In a scissor lift, the two inner arms of a stage are tied together at their ends by a tube. The same tube houses the pivot on which the neighbouring frame turns.

From the middle plane of the lift:

- The arms are 40 mm wide, centred at 110 mm on each side, with holes of 36.2 mm.
- The outer frame's bosses begin at 140 mm. Between them and the tube go a bush flange of 1.5 mm, shim rings of 2 mm and 0.5 mm of play.
- The bushes are bronze, 25 x 28 mm and 25 mm long with the flange, one pressed into each end.
- A 25 mm shaft passes right through.
- At the hardest-worked pivot each bush bears 18 kN.
- The pivot works in damp air, and must take grease from an M6 nipple with a 4 mm thread.
- 600 a year.

One through tube keeps both bushes in line far better than two separate bosses would. It is S355, 36 mm outside to suit the arms' holes, and 272 mm long, so its ends stand 6 mm proud of the arms and leave room for a weld.

Each end is turned out to 28 mm over a depth of 27 mm, a little deeper than the bush, which therefore seats on its flange. Under 18 kN the bush sees 18,000 / (25 x 25) = 29 MPa, and it sits mostly inside the arm, so the tube hardly bends.

Between the bushes the bore is 27 mm. That leaves 1 mm round the shaft as a store for grease, fed through an M6 hole in the middle. The wall there is 4.5 mm, enough for the nipple's thread. Welding draws the ends, so the seats are finished afterwards.

The part in build123d (millimetres):

```python
"""Short cross tube."""

from build123d import *

RIGHT = (1, 0, 0)
UP = (0, 0, 1)
BUSH_D = 28
BUSH_L = 25
BOSS_D = 36
INNER_END = 136
CROSS_BORE = 27


def seat(origin, way=UP, x_dir=None):
    return Location(Plane(origin, x_dir=x_dir, z_dir=way))


def holes(d, points, way, depth):
    with Locations(*[seat(p, way) for p in points]):
        Cylinder(d / 2, depth, align=(Align.CENTER, Align.CENTER, Align.MIN), mode=Mode.SUBTRACT)


def outline(points, plane=Plane.XY):
    """A sketch through corners (u, v) or (u, v, radius)."""
    with BuildSketch(plane) as shape:
        with BuildLine():
            Polyline(*[p[:2] for p in points], close=True)
        make_face()
        for p in points:
            if len(p) > 2:
                fillet(shape.vertices().sort_by_distance((*p[:2], 0))[0], p[2])
    return shape.sketch


def turned(profile, mode=Mode.ADD):
    """Revolves (radius, z) points about z."""
    revolve(outline(profile, Plane.XZ), Axis.Z, mode=mode)


half = INNER_END

with BuildPart() as tube:
    end = [(CROSS_BORE / 2, half - BUSH_L - 2), (BUSH_D / 2, half - BUSH_L - 2), (BUSH_D / 2, half), (BOSS_D / 2, half)]
    turned(end + [(r, -z) for r, z in end[::-1]])
    holes(6, [(0, 0, 0)], RIGHT, BOSS_D)

result = tube.part
```
